The left arm of a walking toy raptor rolls on a wheel under its palm. This is the arm's lower half, with three clawed fingers.

Datum: centre of the shoulder seam. x runs forward along the arm, dipping 20° below level; y outward; z square to both, upward.

1. Chest socket: square with x and z, 10 mm at the mouth, 9.75 mm at the end, 8.8 mm deep, open behind. Its mouth lies 0.3 mm inside the seam, in the floor of a round recess 34 mm across, which takes the arm's shoulder end.
2. Wheel: 15 mm across, 5 mm wide, centre (73.4, 48.2, -52.6), axle along y: a steel pin, 2 x 12 mm, knurled at one end, fixed in this part.
3. Upper half: cemented on. The joint falls smoothly by 24 mm from y = 0 to 34, rises 5.5 mm from x = 38 to 88, and beyond x = 81 drops by 0.018(x - 81)².
4. Its pins, 2.25 mm across, reach 4.5 mm below the joint at (14, 21) and (47, 42).
5. Up to 6 N upward on the wheel. 100,000 a year.

The wheel's load should press the cemented joint shut and not split it, so this half carries the whole fork.

- **Fork:** it comes down from a pad under the palm. Cheeks of about 2.3 mm flank a slot near 6 mm wide, which leaves the 5 mm wheel free. It ends 4.4 mm below the axle, so 3.1 mm of the wheel stands clear.
- **Axle hole:** 1.98 mm, a press fit for the pin. A side core forms it, as it lies across the mould's opening.
- **Plug:** half of a hollow square with 1.6 mm walls, tapered like its socket. Being square, it keeps the wheel's force, which acts plumb, 51 mm ahead of the shoulder (73.4 cos 20° - 52.6 sin 20°), from turning the arm.
- **Shell:** 1.8 mm of ABS, which takes the skin's folds and the cement.

The parting follows the arm's joint, so fingers and arm release in one pull. Sockets of 2.32 mm locate the upper half's pins.

CAD program (CadQuery, mm):

```python
"""Left arm bottom."""

import math
import cadquery as cq

WALL = 1.8
DRAFT, RIB_DRAFT, SKIN_DRAFT = 1, 0.7, 2.5
FILLET, RIB_FILLET = 0.75, 0.5  # inside corners between walls, and at the roots of ribs
BOSS = 4.6
PEG = 2.8
SHOULDER = -36 + 82j
SHOULDER_SEAT = 23.5
ARM_TILT = 20
ARM_PLUG, ARM_PLUG_LONG = 10, 11.1
ARM_PINS = (14 + 21j, 47 + 42j)
WHEEL_X, WHEEL_Y, WHEEL, WHEEL_WIDE, FORK_WIDE, AXLE = -87, 72, 15, 5, 10.6, 2  # the hands span the overall width
ARM_ROWS = [  # forward along the arm, and out from the shoulder seam
    (16.2, 0, -16.2, 0, 16.2, 2, 2, 0.5),
    (16.1, 4.5, -15, 5.5, 16, 2, 2, 0.5),
    (18, 10, -10, 15, 15.5, 2, 2, 0.5),  # shoulder muscle
    (23, 15.5, 0.5, 25.5, 14.8, 2, 2, 0.5),
    (29.5, 20.5, 13.5, 37.5, 13, 2, 2, 0.5),  # elbow
    (38.5, 26, 28, 45, 10.8, 2, 2, 0.5),
    (48, 32.5, 41, 50.5, 9, 2.1, 2.1, 0.5),
    (58, 37.5, 54, 56, 8, 2.3, 2.3, 0.5),  # wrist
    (69, 38, 66, 59, 7.8, 2.6, 2.6, 0.5),
    (85, 38, 82, 60.5, 7, 2.6, 2.6, 0.5),  # knuckles
]
FINGERS = [  # centre line (x, y), half width and half thickness
    [(67, 44, 4, 4), (78, 36.5, 4.8, 4.4), (89, 31, 4.5, 4.3), (101, 28.5, 2.8, 3.2)],
    [(69, 48.5, 4, 4), (84, 48.5, 4.9, 4.4), (96, 48.5, 4.7, 4.4), (108, 48.5, 2.8, 3.2)],
    [(66, 52.5, 4, 4), (80, 57, 4.8, 4.4), (94, 59.3, 4.6, 4.4), (108, 60.5, 2.8, 3.2)],
]


def xy(p):
    return (p.real, p.imag)


def slope(height, draft):
    return abs(height) * math.tan(math.radians(draft))


def post(p, z0, z1, d):
    """A boss or hole along Z: d across at z1, and wider toward z0 by the draft."""
    return cq.Solid.makeCone(d / 2 + slope(z1 - z0, RIB_DRAFT), d / 2, abs(z1 - z0), cq.Vector(*xy(p), z0), cq.Vector(0, 0, z1 - z0))


def ring(plane, corners, grow=0):
    """A closed outline on the workplane, wrapped round the circles (x, y, radius) and grown outward."""
    centres, radii, count = [complex(*c[:2]) for c in corners], [c[2] + grow for c in corners], len(corners)
    spot = lambda k, angle: xy(centres[k] + radii[k] * complex(math.cos(angle), math.sin(angle)))
    out = []
    for k in range(count):
        w = centres[(k + 1) % count] - centres[k]
        out.append(math.atan2(w.imag, w.real) - math.acos((radii[k] - radii[(k + 1) % count]) / abs(w)))
    outline = plane.moveTo(*spot(0, out[-1]))
    for k in range(count):
        middle = out[k - 1] + (out[k] - out[k - 1]) % math.tau / 2
        outline = outline.threePointArc(spot(k, middle), spot(k, out[k])).lineTo(*spot((k + 1) % count, out[k]))
    return outline.close()


def rounded(room, radius=FILLET):
    """A room that is to be cut, with all of its edges rounded."""
    return room.edges().fillet(radius)


def rounded_box(x0, x1, y0, y1, r):
    return [(x0 + r, y0 + r, r), (x1 - r, y0 + r, r), (x1 - r, y1 - r, r), (x0 + r, y1 - r, r)]


def blend(v, a, b):
    """Rises smoothly from 0 at a to 1 at b."""
    t = min(max((v - a) / (b - a), 0), 1)
    return t * t * (3 - 2 * t)


def folds(s, t, pitch):
    """Folds of skin across a limb, -1 in a crease to 0 on a crest; s runs along the limb and t round it."""
    phase = s / pitch + 0.5 * math.sin(t / 11 + s / 17) + 0.3 * math.sin(t / 5.3 - s / 7) + 0.2 * math.sin(s / 3.1)
    return -(0.5 + 0.5 * math.cos(2 * math.pi * phase)) ** 1.6 * (0.75 + 0.25 * math.sin(t / 6 + s / 2.3))


def totals(steps):
    """The running total of the steps, from 0."""
    marks = [0]
    for step in steps:
        marks.append(marks[-1] + step)
    return marks


def span(marks, v):
    """The index of the span between marks in which v lies."""
    return min(max(sum(m <= v for m in marks) - 1, 0), len(marks) - 2)


def course(rows):
    """A smooth run through the rows: the row at any distance, and the whole length."""
    steps = [(math.dist(a[:2], b[:2]) + math.dist(a[2:4], b[2:4])) / 2 for a, b in zip(rows, rows[1:])]
    marks = totals(steps)
    rates = [[(v - u) / h for u, v in zip(a, b)] for a, b, h in zip(rows, rows[1:], steps)]
    slopes = [rates[0], *([(p + q) / 2 if p and q else 0 for p, q in zip(a, b)] for a, b in zip(rates, rates[1:])), rates[-1]]

    def row(s):
        k = span(marks, s)
        t, h = (s - marks[k]) / steps[k], steps[k]
        return [(1 + 2 * t) * (1 - t) ** 2 * a + t * (1 - t) ** 2 * h * p + t * t * (3 - 2 * t) * b + t * t * (t - 1) * h * q for a, b, p, q in zip(rows[k], rows[k + 1], slopes[k], slopes[k + 1])]

    return row, marks[-1]


def arch(a, b, high, fullness, peak, count, lift, past):
    """One section from a to b as (plan point, height), evenly spaced and leaning in from both ends by the draft."""
    width, lean, fine = abs(b - a), math.tan(math.radians(SKIN_DRAFT)), []
    for k in range(81):
        turn, side = math.pi * (k / 80 - 0.8 * math.sin(k * math.pi / 20) / (4 * math.pi)), k > 40
        rise, half = abs(math.sin(turn)) ** (2 / fullness[side]) * (0 < k < 80), width * (1 - peak if side else peak)
        fine.append(complex(width * peak + (1 if side else -1) * (half - min(lean * high, half / 2) * rise) * abs(math.cos(turn)) ** (2 / fullness[side]), high * rise))
    run = totals(abs(q - p) for p, q in zip(fine, fine[1:]))
    marks = [run[-1] * k / count for k in range(count + 1)]
    even = []
    for t in marks:
        i = span(run, t)
        even.append(fine[i] + (fine[i + 1] - fine[i]) * (t - run[i]) / (run[i + 1] - run[i]))
    outward = [-1, *(1j * (q - p) / abs(q - p) for p, q in zip(even, even[2:])), 1]
    points = [p + n * lift(t) for p, n, t in zip(even, outward, marks)]
    for k in range(1, count // 2):
        for i, way in ((k, 1), (count - k, -1)):
            least = points[i - way].real * way + lean / 2 * abs(points[i].imag - points[i - way].imag)
            points[i] = complex(way * max(points[i].real * way, least), points[i].imag)
    points[0], points[-1] = points[0] - past * (1j + lean), points[-1] - past * (1j - lean)
    return [(a + (b - a) * p.real / width, p.imag) for p in points]


def bspline(poles):
    """The cubic B-spline with these poles and evenly spaced knots, drawn through its points at the knots."""
    last = len(poles) - 3
    knots = [0] * 3 + list(range(last + 1)) + [last] * 3
    points = []
    for u in range(last + 1):
        i = u + 3
        f = (u - knots[i - 2]) / (knots[i + 1] - knots[i - 2])
        g = (u - knots[i - 1]) / (knots[i + 2] - knots[i - 1])
        h = (u - knots[i - 1]) / (knots[i + 1] - knots[i - 1])
        before = poles[i - 3] * (1 - f) + poles[i - 2] * f
        after = poles[i - 2] * (1 - g) + poles[i - 1] * g
        points.append(before * (1 - h) + after * h)
    tangents = [(poles[1] - poles[0]) * 3, (poles[-1] - poles[-2]) * 3]
    return cq.Edge.makeSpline(points, tangents=tangents, parameters=[float(u) for u in range(last + 1)], scale=False)


def sculpt(rows, wall=0, ends=(0, 0), grain=None, past=1, step=3, count=24):
    """A smooth solid through the rows, below the parting; it reaches past it.
    ends: the depth of the dome at each end, 0 for a flat wall. wall: the room inside.
    grain(s, t): fine relief."""
    row, length = course(rows)
    deep = [depth - wall if depth else 0 for depth in ends]
    tips = []
    for d in deep:
        n = max(6, round(1.4 * d / step)) if d else 0
        tips.append([d * (1 - math.cos(0.14 + k * 1.43 / n)) for k in range(n)])
    start, stop = wall + deep[0], length - wall - deep[1]
    spans = max(round((stop - start) / step), 2)
    places = [*(wall + v for v in tips[0]), *(start + (stop - start) * k / spans for k in range(spans + 1)), *(length - wall - v for v in tips[1][::-1])]
    places = sorted([*places, *(end + way * (stop - start) / spans / 3 for end, way, d in ((start, 1, deep[0]), (stop, -1, deep[1])) if not d)])
    wires, height = [], arm_parting
    for s in places:
        r, ahead = row(s), row(s + 0.5)
        a, b = complex(*r[:2]), complex(*r[2:4])
        da, db = complex(*ahead[:2]) - a, complex(*ahead[2:4]) - b
        across, top = (b - a) / abs(b - a), a + (b - a) * r[7]
        slant = math.hypot(1, abs(height(top + 1) - height(top) + 1j * (height(top + 1j) - height(top))) + abs(ahead[4] - r[4]))
        a, b = (p + way * across * wall * min(abs(d) / max(abs((d / across).imag), 1e-6), 1.6) for p, d, way in ((a, da, 1), (b, db, -1)))
        f = min(math.sqrt(1 - max(1 - v / d, 0) ** 2) if d else 1 for v, d in ((s - wall, deep[0]), (length - wall - s, deep[1])))
        peak, a, b = abs(top - a) / abs(b - a), top + (a - top) * f, top + (b - top) * f
        lift = lambda t: f * f * grain(s, t) * blend(s, 0.5, 3) * blend(length - s, 0.5, 3) if grain else 0
        tilt = 1j * across * math.copysign(slope(1, DRAFT), ((da + db) / across).imag) * ((not ends[0]) * (1 - blend(s - wall, 0, 6)) - (not ends[1]) * (1 - blend(length - wall - s, 0, 6)))
        high = (r[4] - wall * slant) * f
        points = [cq.Vector(*xy(p + tilt * (z - height(p))), height(p) - z) for p, z in arch(a, b, high, r[5:7], peak, count, lift, past)][::-1]
        wires.append(cq.Wire.assembleEdges([bspline(points), cq.Edge.makeLine(points[-1], points[0])]))
    return cq.Solid.makeLoft(wires)


def digit(line):
    """Rows of a finger or toe from its centre line: (x, y, half width) and, if it differs, the height."""
    centres = [complex(*p[:2]) for p in line]
    ways = [centres[min(k + 1, len(line) - 1)] - centres[max(k - 1, 0)] for k in range(len(line))]
    edges = [(c - 1j * w / abs(w) * p[2], c + 1j * w / abs(w) * p[2], p[-1]) for c, w, p in zip(centres, ways, line)]
    return [(a.real, a.imag, b.real, b.imag, high, 2.1, 2.1, 0.5) for a, b, high in edges]


def arm_parting(p):
    """The arm drops from the shoulder to the elbow, levels out to the knuckles and curls down at the claws."""
    return -24 * blend(p.imag, 0, 34) + 5.5 * blend(p.real, 38, 88) - 0.018 * max(p.real - 81, 0) ** 2


LEFT_ARM = (
    cq.Location((SHOULDER.real, -SHOULDER_SEAT - 0.3, SHOULDER.imag))
    * cq.Location((0, 0, 0), (0, 1, 0), -ARM_TILT)
    * cq.Location((0, 0, 0), (0, 0, 1), 180)
)
wheel = cq.Vector(*(LEFT_ARM.inverse * cq.Location((WHEEL_X, -WHEEL_Y, WHEEL / 2))).toTuple()[0])


def plug_half_width(y):
    return ARM_PLUG / 2 - 0.1 - slope(y - 0.7, RIB_DRAFT)


def arm_plug_half(grow=0):
    """Half of the square plug: it tapers toward the chest as the socket does, and leans in from the parting."""
    lean, sections = slope(1, DRAFT), []
    for y in (3 - grow, -ARM_PLUG_LONG - grow):
        half = plug_half_width(y) + grow
        corners = ((-1, -2 + grow), (1, -2 + grow), (1, half), (-1, half))
        sections.append(cq.Wire.makePolygon([cq.Vector(k * (half - z * lean), y + z * lean * (y < 0), -z) for k, z in corners], close=True))
    return cq.Workplane(obj=cq.Solid.makeLoft(sections, True))


def above_parting(xs, ys, top=70):
    """All that lies over the curved parting."""
    sections = []
    for x in xs:
        line = [cq.Vector(x, y, arm_parting(complex(x, y))) for y in ys]
        corners = [line[-1], cq.Vector(x, ys[-1], top), cq.Vector(x, ys[0], top), line[0]]
        sides = [cq.Edge.makeLine(a, b) for a, b in zip(corners, corners[1:])]
        sections.append(cq.Wire.assembleEdges([cq.Edge.makeSpline(line, parameters=[float(y) for y in ys]), *sides]))
    return cq.Workplane(obj=cq.Solid.makeLoft(sections))


def flared(x0, x1, half, z0, z1):
    """A block astride the wheel's middle plane: half its width at z0, and wider toward z1 by the draft."""
    wide = half + slope(z1 - z0, RIB_DRAFT)
    return (
        cq.Workplane("YZ", origin=(x0, wheel.y, 0))
        .polyline([(-half, z0), (half, z0), (wide, z1), (-wide, z1)])
        .close()
        .extrude(x1 - x0)
    )


def fork(grow, bottom):
    """The wheel's fork, from inside the palm down to bottom. As the toy stands, with the arm dipped, it is upright at the back and raked in front."""
    top = -14
    corners = [(wheel.x, wheel.z, 4.4), (wheel.x + 3.2, top, 2), (wheel.x - 14, top, 2)]
    return (
        ring(cq.Workplane("XZ", origin=(0, wheel.y, 0)), corners, grow)
        .extrude(FORK_WIDE, both=True)
        .intersect(flared(40, 90, FORK_WIDE / 2 + grow, bottom, top - 4 - grow))
    )


def palm_pad():
    """The flat pad under the palm, from which the fork comes down."""
    corners = rounded_box(wheel.x - 15, wheel.x + 8, wheel.y - 7.4, wheel.y + 7.4, 3)
    outlines = [ring(cq.Workplane("XY", origin=(0, 0, z)), corners, grow).val() for z, grow in ((-22, 0), (-36, -slope(14, 3)))]
    under = (
        cq.Workplane("XY")
        .box(60, 40, 20)
        .translate((0, 0, -10))
        .rotate((0, 0, 0), (0, 1, 0), -12)
        .translate((wheel.x, wheel.y, -30))
    )
    return cq.Workplane(obj=cq.Solid.makeLoft(outlines, True)).cut(under)


def fork_on_pad():
    part = fork(0, wheel.z - 6).union(palm_pad())
    underside = min((face for face in part.faces().vals() if face.innerWires()), key=lambda face: face.Center().z)
    return part.newObject(underside.innerWires()[0].Edges()).fillet(FILLET)


def axle_hole():
    return cq.Workplane("XZ", origin=wheel.toTuple()).circle(AXLE / 2 - 0.01).extrude(FORK_WIDE / 2 + 1, both=True)


def ribbed(s, t):
    return 0.55 * folds(s, t, 3.5) * blend(s, 4, 10)


def knuckled(s, t):
    return 0.35 * folds(s, t, 3.6) * (1 - blend(s, 19, 22)) - 0.3 * blend(s, 22, 24)


# the room inside, with the bosses left standing
room = cq.Workplane(obj=sculpt(ARM_ROWS, WALL, ends=(0, 9), past=2.8, step=2.5, count=14))
room = room.union(rounded(arm_plug_half(-1.6), RIB_FILLET))
for p in ARM_PINS:
    room = room.cut(post(p, arm_parting(p) - 25, arm_parting(p) - 1.5, BOSS))
room = room.union(rounded(fork(-1.6, wheel.z + 12), RIB_FILLET))

# the lower half of the left arm, which carries the wheel's fork
half = cq.Workplane(obj=sculpt(ARM_ROWS, ends=(0, 9), grain=ribbed, step=0.75, count=16))
for k, line in enumerate(FINGERS):
    half = half.union(sculpt(digit(line), ends=(3, 3), grain=knuckled, past=1.3 + 0.3 * k, step=0.9, count=10))
half = half.union(arm_plug_half()).union(fork_on_pad())
half = half.cut(above_parting(range(-24, 117, 2), range(-14, 71, 2))).cut(room)

slot = rounded(flared(wheel.x - 20, wheel.x + 20, WHEEL_WIDE / 2 + 0.4, wheel.z + WHEEL / 2 + 2, wheel.z - 9))
half = half.cut(slot).cut(axle_hole())
for p in ARM_PINS:
    half = half.cut(post(p, arm_parting(p) + 2, arm_parting(p) - 5.2, PEG - 0.48))

result = half
```
